- Closes the left side of a vehicle's bare stainless nose, and holds that side of it to the hull.
- Datum: centreline, front axle, ground; given as left / forward / up, in mm.
- It starts at the nose's rear edge, to be joined without a visible step. The edge's corners, on the inside of its 1.9 sheet: 286/175/672, 286/188/515, 318/152/438 and 277/152/216.
- Behind it stands a steel support strip with the same kinks, from 228 to 660 up, reaching back to 132 forward.
- A suspension spring works behind; its front is 89 forward. The sheet cover before it, bolted to the hull, has its face 100 forward from 535 to 661 up. Low down, the wishbone swings past with its front about 95 forward. At full lock the tyre comes in to about 350 left.
- Load: half of a nose of about 6 kg, on rough ground, and thrown stones.
- The nose must come off with hand tools.
- Mud, salt and pressure washing. 40 a year.

This sheet is weathered and stoned, and it is welded to stainless steel, so it is 304 too, 1.9 mm thick and left bare. There is no paint to chip.

The front edge is given, so I draw it straight back to 102 mm forward. That makes three flat facets with two bends, laser-cut and folded. The rear end stays 13 mm in front of the spring, about 7 mm in front of the wishbone and 2 mm in front of the spring's cover, which is bolted to the hull as the skirt is. The widest point is about 320 mm left, some 30 mm clear of the tyre.

Eight 5.5 mm holes, 11 mm behind the nose's edge, take M5 screws into the support strip. Two of them stand close above and below each bend, so the skirt is drawn onto the strip where a folding error would otherwise leave it standing off. The others are spread over the long facets. With the screws out on both sides, the nose pulls forward in one piece.

The model, in CadQuery:

```python
"""Left skirt. x is to the left, y rearward and z up, from centreline, front axle and ground; so what is forward has a negative y."""

import math
import cadquery as cq

Y = cq.Vector(0, 1, 0)
CLEAR = {3: 3.4, 4: 4.5, 5: 5.5, 6: 6.6, 8: 9, 10: 11, 12: 13}  # clearance holes, ISO 273 medium, but fine for M12
T_SKIN = 1.9
R_BEND = 2
T_END = 2.66
HULL_Y = -170
FRONT_Y = HULL_Y - T_END
NOSE_Y = FRONT_Y - T_SKIN
NOSE_TOP = (286, NOSE_Y, 672)
NOSE_BROW = (217, -249, 524)
NOSE_CHIN = (173, -249, 284)
NOSE_WAIST, NOSE_HEEL, NOSE_HIP_Z = (NOSE_TOP[0], -188, 515), (277, -152, 216), 438
SKIRT_END = -102
NOSE_SCREW_Z, NOSE_SCREW_BACK = (607, 531, 499, 456, 420, 360, 300, 240), 11


def on_facet(facet, y, z):
    a, b, c = (cq.Vector(p) for p in facet)
    n = (b - a).cross(c - a)
    return (a.x + ((a.y - y) * n.y + (a.z - z) * n.z) / n.x, y, z)


NOSE_HIP = on_facet([NOSE_BROW, NOSE_CHIN, NOSE_HEEL], NOSE_HEEL[1], NOSE_HIP_Z)
NOSE_EDGE = [cq.Vector(p) for p in (NOSE_TOP, NOSE_WAIST, NOSE_HIP, NOSE_HEEL)]


def facing(a, b):
    """The way that the skirt faces behind that piece of its front edge."""
    return (b - a).cross(Y).normalized()


def on_edge(z, back=0):
    """The nose's rear edge at that height, moved back along the skirt, and the way that the skirt faces there."""
    a, b = next((a, b) for a, b in zip(NOSE_EDGE, NOSE_EDGE[1:]) if b.z <= z)
    return a + (b - a) * ((a.z - z) / (a.z - b.z)) + Y * back, facing(a, b)


def strip(edge, end):
    """A sheet folded along y, from a line of corners back to that y: its flats, and a round bend between each two."""
    pieces = list(zip(edge, edge[1:]))
    ups = [facing(a, b) for a, b in pieces]
    angles = [math.copysign(u.getAngle(v), Y.cross(v).dot(u)) for u, v in zip(ups, ups[1:])]
    steps = [0] + [(R_BEND + T_SKIN * (angle > 0)) * math.tan(abs(angle) / 2) for angle in angles] + [0]

    # what stays flat of each facet
    flats = []
    for (a, b), before, after in zip(pieces, steps, steps[1:]):
        along = (b - a) * (1 / math.hypot(b.x - a.x, b.z - a.z))
        p, q = a + along * before, b - along * after
        flats.append([p, q, cq.Vector(q.x, end, q.z), cq.Vector(p.x, end, p.z)])
    solids = [
        cq.Solid.extrudeLinear(cq.Wire.makePolygon(flat, close=True), [], up * T_SKIN)
        for flat, up in zip(flats, ups)
    ]

    # the front edge slips along y as it goes round a bend
    for flat, following, up, angle in zip(flats, flats[1:], ups, angles):
        front, rear = flat[1], flat[2]
        slip = Y * (following[0].y - front.y)
        centre = front + up * (R_BEND + T_SKIN if angle > 0 else -R_BEND)
        axis_end = centre - Y * math.copysign(1, angle)
        sections = []
        for k in range(7):
            a = front + slip * (k / 6)
            section = cq.Wire.makePolygon([a, rear, rear + up * T_SKIN, a + up * T_SKIN], close=True)
            sections.append(section.rotate(centre, axis_end, math.degrees(abs(angle)) * k / 6))
        solids.append(cq.Solid.makeLoft(sections))

    return cq.Workplane(obj=solids[0].fuse(*solids[1:], tol=1e-4)).clean()


NOSE_SCREWS = [on_edge(z, NOSE_SCREW_BACK) for z in NOSE_SCREW_Z]
hole = CLEAR[5]

band = strip(NOSE_EDGE, SKIRT_END)
for spot, out in NOSE_SCREWS:
    band = band.cut(cq.Workplane(cq.Plane(spot, Y, out)).circle(hole / 2).extrude(4, both=True))

result = band
```
